- Back shell of the middle link of a robot's ring finger. It hides and protects tendons and a thin cable.
- Datum: the middle joint's axis; the end joint is at z = 33 mm. Heights count from the seam, the link's mid-plane.
- The covers before and after it are 17.8 mm wide and 9.6 high at the first joint, and 17.6 wide and 8.8 high at the second. The line should run on.
- Joints: ears under caps, 11.5 mm across at the first and 10 at the second. The first joint's ears and the second's caps turn against this cover.
- The frame's rails are 13.8 mm apart over their outer faces, and rise 2.5 mm. Diamond bosses, 5.8 x 8.8 mm, stand out of the sides at z = 16.5.
- A post for an M1.6 x 4 cap screw stands 4.1 mm off the middle, on the thumb's side (-X), at z = 25.8. It is 5.2 mm high, and 3.3 across at its top.
- The cable's clip is 5 mm high.
- Knocks and water; it must come off for repairs.

One post has to hold and locate the whole shell. It cannot do so alone: its socket is only a groove in the side wall, open toward the middle, which tapers by 1.7° and is only 0.1 mm wider in radius at its top. The rails, with 0.1 mm of play on each side, keep the shell from shifting off the post, and the shell's edges fit round the diamond bosses, so it cannot turn about its single screw. The screw's head sits in a well, on a floor 1.2 mm thick; where the arch falls away, its outer edge stands about 0.4 mm proud.

PC-ABS takes knocks and moulds well in thin walls. The crown is 1.3 mm thick, which leaves at least 7.5 mm of height inside for the clip and the cable. Beside the rails the wall is about 1.9 mm. Above them, solid shoulders would be up to 2.9 mm thick, over twice the crown, and likely to show sink marks. So they are cored out to about 1.9 mm, except round the post's groove: there a block nearly 6 mm long stays solid, and a faint sink mark may still show beside the screw. The shell also rests with these shoulders on the rails' tops, and coring alone would leave it a ledge of only 0.2 mm there; so cross ribs, about 1 mm thick, stay in the hollows and reach down to the rails. There are three on the little finger's side and two on the thumb's, where the block takes the third one's place. They thin toward the rails, so that the mould's core can leave.

The shell is a plain arch that leaves the seam with draft, so an ordinary two-part mould makes it, with the gate on the seam's edge, where the pad hides the scar. It ends 0.8 to 1 mm short of each joint's axis, and its rounded corners clear ears and caps by 0.4 mm. Both ends lean 3°, since there the mould's halves shut on each other.

CAD program (FreeCAD, mm):

```python
"""Ring middle cover."""

import math

import FreeCAD as App
import Part
from FreeCAD import Vector

SIDES = (1, -1)
DRAFT = 1
END_LEAN = 3
LENGTH = 33
HALF = 9  # half a finger's width
BACK_DEPTH = 9.6
COVER_GAP, COVER_WALL = 0.5, 1.3
TIP_BACK = 8.8
DIAMOND = (2.9, 4.4)
PIP_BARREL = 11.5
DIP_BARREL = 10
RAIL_OUT = 6.9
RAIL_DEEP = 2.5
AIR = 0.4  # between a cover and what turns in it
LINK_POST, LINK_POST_X = 3.3, -4.1  # the screw's post: its diameter at the top, and its place across the link
POST_BACK, POST_TOP = 7.2, 5.2  # its place from the outer joint, and its height
ROOM_HALF = 5.8
WELL_FLOOR = 1.2
HOLLOW_HALF, HOLLOW_DROP = 6.75, 0.3  # hollows that core out the shoulders: half width, and how far they stay below the room's crown
RIB_HALF, FIRST_RIB, BLOCK_HALF = 0.45, 9, 2.8  # ribs across the hollows: half thickness at the seam, and the first one's place; half the length of the block round the post's groove

X, Y = Vector(1, 0, 0), Vector(0, 1, 0)


def tan(degrees):
    return math.tan(math.radians(degrees))


def prism(points, amount):
    """A closed outline, extruded along x."""
    return Part.Face(Part.makePolygon(points + points[:1])).extrude(X * amount)


def slab(x1, x2, z1, z2, deep, draft=DRAFT):
    """A block with draft away from the parting at y = 0, which it passes by 1 mm."""
    sections = []
    for y in (-1, deep):
        d = y * tan(draft)
        points = [Vector(x1 + d, y, z1 + d), Vector(x2 - d, y, z1 + d),
                  Vector(x2 - d, y, z2 - d), Vector(x1 + d, y, z2 - d)]
        sections.append(Part.makePolygon(points + points[:1]))
    return Part.makeLoft(sections, True)


def half_body(rows, seam=0.0):
    """Half a digit, lofted through full arches that leave the seam with draft."""
    sections = []
    for z, w, depth in rows:
        d = depth - seam
        shoulder = w - d * tan(2 * DRAFT)
        poles = [(w, 0), (shoulder, 0.88 * d), (0.75 * w, 1.16 * d),
                 (-0.75 * w, 1.16 * d), (-shoulder, 0.88 * d), (-w, 0)]
        poles = [Vector(x, seam + y, z) for x, y in poles]
        curve = Part.BezierCurve()
        curve.setPoles(poles)
        sections.append(Part.Wire([curve.toShape(), Part.makeLine(poles[-1], poles[0])]))
    return Part.makeLoft(sections, True)


def between(start, end):
    """What lies between two ends that lean in from the seam."""
    far = 17
    lean = tan(END_LEAN)
    outline = [(-1, start - lean), (far, start + far * lean), (far, end - far * lean), (-1, end + lean)]
    return prism([Vector(-2 * HALF, y, z) for y, z in outline], 4 * HALF)


def cap_room(z, barrel):
    room = Part.makeCylinder(barrel / 2 + AIR, 4 * HALF, Vector(-2 * HALF, 0, z), X)
    return room.rotated(Vector(0, 0, z), X, 90)


def diamond_window(z, side):
    deep, long = (half * (1 + AIR / 2 / DIAMOND[0]) for half in DIAMOND)
    start = RAIL_OUT - 0.5
    outline = [(deep, z), (0, z + long), (-deep, z), (0, z - long)]
    window = prism([Vector(side * start, y, z) for y, z in outline], side * (2 * HALF - start))
    return window.makeFillet(1.3, [e for e in window.Edges if e.BoundBox.XLength > 1])


def well(x, z, top, d):
    """The sunk seat of a cap screw in a cover."""
    r, height = d + 0.6, 16 - WELL_FLOOR
    return Part.makeCone(r - height * tan(2 * DRAFT), r, height, Vector(x, top + WELL_FLOOR, z), Y)


def well_wall(x, z, top, d):
    """The boss round a screw's well."""
    boss = 2 * d - 0.65
    return Part.makeCone(boss, boss + 0.55, 16, Vector(x, top, z), Y)


def post_room(x, z, top):
    """The socket that locates a link's cover on its post, and the hole for its M1.6 screw."""
    r, hole = LINK_POST / 2 + 0.1, 1
    base = Vector(x, -1, z)
    socket = Part.makeCone(r + top * tan(2 * DRAFT), r, top + 1, base, Y)
    return socket.fuse(Part.makeCylinder(hole, top + 3, base, Y))


def arch(rows):
    """The room under a cover, one wall below its crown."""
    (start, _, first), (end, _, last) = rows
    return half_body([(start - 1, ROOM_HALF, first - COVER_WALL), (end + 1, ROOM_HALF, last - COVER_WALL)], seam=-0.5)


def hollows(rows, length, screw):
    """Room above the rails, which cores out the shoulders. Ribs across it stand on the rails, and a block keeps the post's groove."""
    z = screw[1]
    hollow = half_body([(end, HOLLOW_HALF, depth - COVER_WALL - HOLLOW_DROP) for end, _, depth in rows], seam=1)
    for at in (FIRST_RIB, length / 2, z):
        hollow = hollow.cut(slab(-HALF, HALF, at - RIB_HALF, at + RIB_HALF, BACK_DEPTH, -DRAFT))
    return hollow.cut(slab(-HALF, 0, z - BLOCK_HALF, z + BLOCK_HALF, BACK_DEPTH, -DRAFT))


rows = [(-1, HALF - 0.1, BACK_DEPTH), (LENGTH + 1, HALF - 0.2, TIP_BACK)]
screw = (LINK_POST_X, LENGTH - POST_BACK, POST_TOP)

outside = half_body(rows).common(between(COVER_GAP, LENGTH - COVER_GAP))
outside = outside.cut(well(*screw, 1.6))

room = arch(rows).fuse(hollows(rows, LENGTH, screw))
room = room.cut(well_wall(*screw, 1.6))
room = room.multiFuse([
    slab(-RAIL_OUT - 0.1, RAIL_OUT + 0.1, -1, LENGTH + 1, RAIL_DEEP),
    cap_room(0, PIP_BARREL),
    cap_room(LENGTH, DIP_BARREL),
    *[diamond_window(LENGTH / 2, side) for side in SIDES],
    post_room(*screw),
]).removeSplitter()

result = outside.cut(room).removeSplitter()
Part.show(result)
```
